The pan carries one 3.5-inch drive in a server tray, earths it, and joins it to the tray's front. Datum: x from the drive's centre line, y rearward from its front face, z up from the tray's underside, in mm.
- Drive: 101.6 ±0.25 wide, 147 long, 26.1 high, 0.8 kg. Side holes at y 16.9 and 118.5, 6.35 above its base.
- Drive and pan together: 27.5 high with a nominal drive.
- Drive screws: 3.5 x 4, heads 6 across, entering 2.4 to 3.6.
- Rails lie on the outer faces, x ±51.9. Their 2.8 pegs at (y, z) 77, 7.25 and 140, 18.4 end flush inside; one at -2.4, 12.3 slides lengthwise.
- Front: bears at y -8. 2.9 screws at x ±47.2, z 5.4 and 19.9; 2 mm rivets at x ±46.7, z 12.65. Pull: 60 N.
- Cooling air enters in front.
- Flat label area underneath, 20 x 100.
- 200,000 a year.

Height decides this part: 27.5 less 26.1 leaves 1.4 mm. Galvanised steel 0.8 mm thick fits, earths the drive, and suits a progressive die at this volume.

The walls stand 102.2 mm apart, and the drive's edges rest on the foot of the bends at 0.9 mm. A pad 0.175 mm high round each screw hole leaves 101.85 mm, so the widest drive just passes. On a nominal drive each screw then pulls its wall in by 0.125 mm instead of 0.3, and the floor bows about 0.47 mm instead of 1.1.

The front flange rises from the floor and lies on an ear from each wall, so the 60 N pull reaches both. The left screw holes are close and the right ones are slots, which allows for error in pitch. Two windows in the flange let air in.

Rows of floor slots bare the drive's underside round a solid patch 24 mm wide. Countersinks take the flush pegs; a 3.8 mm slot lets the front one slide.

The model, in FreeCAD:

```python
"""Pan."""

import FreeCAD as App
import Part
from FreeCAD import Vector
from math import sin, sqrt, tan

CLEAR = 60  # a cut that runs this far across is clear of the tray
DRIVE_W, DRIVE_W_TOL, DRIVE_L, DRIVE_HOLE_Z = 101.6, 0.25, 147, 6.35
SCREW_YS = (DRIVE_L - 28.5 - 101.6, DRIVE_L - 28.5)
SCREW_HOLE = 4
PAN_T, PAN_R, CORNER_R, DRIVE_GAP = 0.8, 0.65, 1, 0.3
PAN_IN = DRIVE_W / 2 + DRIVE_GAP
PAN_OUT = PAN_IN + PAN_T
DRIVE_SEAT = PAN_T + PAN_R - sqrt(PAN_R**2 - (PAN_R - DRIVE_GAP) ** 2)  # a square-edged drive lies on the foot of the bends
SCREW_Z = DRIVE_SEAT + DRIVE_HOLE_Z
PAD_D, PAD_H = 6.4, PAN_IN - (DRIVE_W + DRIVE_W_TOL) / 2  # the widest drive just passes between the pads
FLANGE_Y, FLANGE_X, FLANGE_H, FLANGE_WINDOW_Z = -8, PAN_IN - PAN_R, 23.6, (3.4, 21.4)
EAR_Y, EAR_X, EAR_Z = FLANGE_Y + PAN_T, 43, (2.2, FLANGE_H)
WALL_FRONT, WALL_FOOT = -4, 13  # each wall runs on to its ear
WALL_Y, WALL_H, NOSE_Y, NOSE_Z, FLOOR_REAR = 11, 24.8, 146, (10.8, 22.6), 143
WALL_EDGE = [(WALL_FRONT, FLANGE_H, 0), (WALL_Y, WALL_FOOT, 1), (WALL_Y, WALL_H, 4), (102, WALL_H, 10), (115, NOSE_Z[1], 10),
             (NOSE_Y, NOSE_Z[1], 5), (NOSE_Y, NOSE_Z[0], 1), (FLOOR_REAR, NOSE_Z[0], 1)]  # y, z, corner radius
SLOT_W, SLOT_L, SLOT_PITCH, SLOT_COLUMNS = 4.8, 21, 7.3, 13
ROW_FIRST, ROW_PITCH, ROWS = 14, 23.8, 5
END_ROW_Y, END_ROW_L, SHORT_L, PATCH_COLUMNS = 130.5, 15, 11.5, 3
BEND_SLOT_YS, BEND_SLOT_L, BEND_SLOT_X, BEND_SLOT_Z = (61, 106), 7, 49, 2.8
TAB_X, TAB_W, TAB_L, TAB_R = 42, 6, 2.2, 1.5
FLUSH_PEGS = [(77, SCREW_Z), (140, 18.4)]
PEG_HOLE = 3
PEG_HEAD = 4.1
FRONT_PEG = (-2.4, 12.3)
PEG_SLOT_L = 3.8
HEIGHT = 26
DIVIDER_X = -12
DIVIDER_T = 2
BOSS_X = 47.2
BOSS_ZS = (5.4, 19.9)
LEFT_BOSSES, RIGHT_BOSSES = ([(side * BOSS_X, z) for z in BOSS_ZS] for side in (-1, 1))
CLOSE_HOLE, SLOT_PLAY, FREE_HOLE, RIVET_HOLE = 3.1, 0.25, 3.4, 2.2
RIVET_Z = sum(BOSS_ZS) / 2
RIVETS = [(side * (EAR_X + FLANGE_X) / 2, RIVET_Z) for side in (-1, 1)]
FLANGE_WINDOWS = [(-EAR_X, DIVIDER_X - DIVIDER_T / 2), (DIVIDER_X + DIVIDER_T / 2, EAR_X)]

X, Y, Z = Vector(1, 0, 0), Vector(0, 1, 0), Vector(0, 0, 1)
ACROSS = App.Rotation(Vector(1, 1, 1), 120)  # u, v become y, z
UPRIGHT = App.Rotation(X, 90)  # u, v become x, z


def rounded(corners):
    """A closed outline through (u, v, corner radius)."""
    points = [Vector(u, v, 0) for u, v, _ in corners]
    turns = []
    for i, (_, _, radius) in enumerate(corners):
        point = points[i]
        if not radius:
            turns.append([point])
            continue
        back = (points[i - 1] - point).normalize()
        ahead = (points[(i + 1) % len(points)] - point).normalize()
        half = back.getAngle(ahead) / 2
        reach = radius / tan(half)
        middle = point + (back + ahead).normalize() * (radius / sin(half) - radius)
        turns.append([point + back * reach, middle, point + ahead * reach])
    edges = []
    for turn, following in zip(turns, turns[1:] + turns[:1]):
        if len(turn) == 3:
            edges.append(Part.Arc(*turn).toShape())
        edges.append(Part.LineSegment(turn[-1], following[0]).toShape())
    return Part.Face(Part.Wire(edges))


def span(u0, u1, v0, v1, radius):
    """A rectangle by its limits."""
    return rounded([(u0, v0, radius), (u1, v0, radius), (u1, v1, radius), (u0, v1, radius)])


def slot(u, v, length, width):
    """A slot along u, by its centre and overall size."""
    r, half = width / 2, (length - width) / 2
    a, b = Vector(u - half, v - r, 0), Vector(u + half, v - r, 0)
    c, d = Vector(u + half, v + r, 0), Vector(u - half, v + r, 0)
    return Part.Face(Part.Wire([
        Part.LineSegment(a, b).toShape(),
        Part.Arc(b, Vector(u + length / 2, v, 0), c).toShape(),
        Part.LineSegment(c, d).toShape(),
        Part.Arc(d, Vector(u - length / 2, v, 0), a).toShape(),
    ]))


def along_x(outline, x0, x1):
    """A prism with its outline in y and z."""
    outline.Placement = App.Placement(X * x0, ACROSS)
    return outline.extrude(X * (x1 - x0))


def along_y(outline, y0, y1):
    """A prism with its outline in x and z."""
    outline.Placement = App.Placement(Y * y0, UPRIGHT)
    return outline.extrude(Y * (y1 - y0))


def along_z(outline, z0, z1):
    """A prism with its outline in x and y."""
    outline.Placement = App.Placement(Z * z0, App.Rotation())
    return outline.extrude(Z * (z1 - z0))


def round_corners(plate, corners):
    """Round the edges that run along y at these x and z."""
    edges = [
        edge for edge in plate.Edges
        if any(abs(edge.CenterOfMass.x - x) < 1e-3 and abs(edge.CenterOfMass.z - z) < 1e-3 for x, z in corners)
    ]
    return plate.makeFillet(CORNER_R, edges)


def floor_slots():
    """x, y and length of each slot; the middle columns leave a patch for the label."""
    slots = []
    for column in range(-(SLOT_COLUMNS // 2), SLOT_COLUMNS // 2 + 1):
        x, rows = column * SLOT_PITCH, [ROW_FIRST + row * ROW_PITCH for row in range(ROWS)]
        if abs(column) <= PATCH_COLUMNS // 2:
            slots.append((x, rows[-1] + (SLOT_L - SHORT_L) / 2, SHORT_L))
        else:
            slots += [(x, y, SLOT_L) for y in rows]
        slots.append((x, END_ROW_Y, END_ROW_L))
    return slots


bend = PAN_R + PAN_T  # outside radius of the bends
pan = along_y(rounded([
    (-PAN_OUT, HEIGHT, 0), (-PAN_OUT, 0, bend), (PAN_OUT, 0, bend), (PAN_OUT, HEIGHT, 0),
    (PAN_IN, HEIGHT, 0), (PAN_IN, PAN_T, PAN_R), (-PAN_IN, PAN_T, PAN_R), (-PAN_IN, HEIGHT, 0),
]), WALL_FRONT, DRIVE_L)
side_view = along_x(rounded([(WALL_FRONT, 0, 0), *WALL_EDGE, (FLOOR_REAR, 0, 0)]), -CLEAR, CLEAR)
pan = pan.common(side_view)

# The front flange backs the tray's front, and is closed onto an ear of each wall
flange = along_x(rounded([
    (WALL_FRONT, 0, 0), (FLANGE_Y, 0, bend), (FLANGE_Y, FLANGE_H, 0),
    (EAR_Y, FLANGE_H, 0), (EAR_Y, PAN_T, PAN_R), (WALL_FRONT, PAN_T, 0),
]), -FLANGE_X, FLANGE_X)
flange = round_corners(flange, [(-FLANGE_X, FLANGE_H), (FLANGE_X, FLANGE_H)])
windows = [
    along_y(span(*window, *FLANGE_WINDOW_Z, CORNER_R), FLANGE_Y, FLANGE_Y + PAN_T) for window in FLANGE_WINDOWS
]
# The left screws locate the front; the right ones stand in slots
flange_holes = [Part.makeCylinder(CLOSE_HOLE / 2, PAN_T, Vector(x, FLANGE_Y, z), Y) for x, z in LEFT_BOSSES]
flange_holes += [
    along_y(slot(x, z, CLOSE_HOLE + 2 * SLOT_PLAY, CLOSE_HOLE), FLANGE_Y, FLANGE_Y + PAN_T) for x, z in RIGHT_BOSSES
]
flange = flange.cut(windows + flange_holes)

ear_holes = [Part.makeCylinder(FREE_HOLE / 2, PAN_T, Vector(x, EAR_Y, z), Y) for x, z in RIGHT_BOSSES]
ear = along_z(rounded([
    (PAN_OUT, WALL_FRONT, 0), (PAN_OUT, EAR_Y, bend), (EAR_X, EAR_Y, 0),
    (EAR_X, EAR_Y + PAN_T, 0), (PAN_IN, EAR_Y + PAN_T, PAN_R), (PAN_IN, WALL_FRONT, 0),
]), *EAR_Z)
ear = round_corners(ear, [(EAR_X, z) for z in EAR_Z]).cut(ear_holes)
ears = [ear, ear.mirror(Vector(0, 0, 0), X)]

rivet_holes = [Part.makeCylinder(RIVET_HOLE / 2, 2 * PAN_T, Vector(x, FLANGE_Y, z), Y) for x, z in RIVETS]
tabs = [
    along_z(span(x - TAB_W / 2, x + TAB_W / 2, FLOOR_REAR - TAB_L, FLOOR_REAR + TAB_L, TAB_R), 0, PAN_T)
    for x in (-TAB_X, TAB_X)
]
pan = pan.fuse([flange, *ears, *tabs]).removeSplitter().cut(rivet_holes)

bend_slots = [
    along_z(span(BEND_SLOT_X, CLEAR, y - BEND_SLOT_L / 2, y + BEND_SLOT_L / 2, CORNER_R), 0, PAN_T + PAN_R)
    for y in BEND_SLOT_YS
]
bend_slots += [bend_slot.mirror(Vector(0, 0, 0), X) for bend_slot in bend_slots]
vents = [
    along_z(slot(x, y, length, SLOT_W), 0, PAN_T + PAN_R).rotated(Vector(x, y, 0), Z, 90)
    for x, y, length in floor_slots()
]
pan = pan.cut(bend_slots + vents)

# The drive's screws tighten on embossed pads, so that they draw the walls in less and the floor stays clear of the next drive
for side in (-1, 1):
    for y in SCREW_YS:
        pad = Part.makeCone(PAD_D / 2 + PAD_H, PAD_D / 2, PAD_H, Vector(side * PAN_IN, y, SCREW_Z), X * -side)
        dent = Part.makeCone(PAD_D / 2 + PAD_H, PAD_D / 2, PAD_H, Vector(side * PAN_OUT, y, SCREW_Z), X * -side)
        pan = pan.fuse(pad).cut(dent)

# The slots in the bends run a little way up the walls; holes for the drive's screws and the rails' pegs
wall_slots = [
    along_x(span(y - BEND_SLOT_L / 2, y + BEND_SLOT_L / 2, PAN_T, BEND_SLOT_Z, 0.9), -CLEAR, CLEAR)
    for y in BEND_SLOT_YS
]
wall_holes = [Part.makeCylinder(SCREW_HOLE / 2, 2 * CLEAR, Vector(-CLEAR, y, SCREW_Z), X) for y in SCREW_YS]
wall_holes.append(along_x(slot(*FRONT_PEG, PEG_SLOT_L, PEG_HOLE), -CLEAR, CLEAR))
pan = pan.cut(wall_slots + wall_holes)
for side in (-1, 1):
    for peg in FLUSH_PEGS:
        inside = Vector(side * PAN_IN, *peg)
        hole = Part.makeCylinder(PEG_HOLE / 2, CLEAR - PAN_IN, inside, X * side)
        countersink = Part.makeCone(PEG_HEAD / 2, 0, PEG_HEAD / 2, inside, X * side)
        pan = pan.cut(hole).cut(countersink)

result = pan.removeSplitter()
Part.show(result)
```
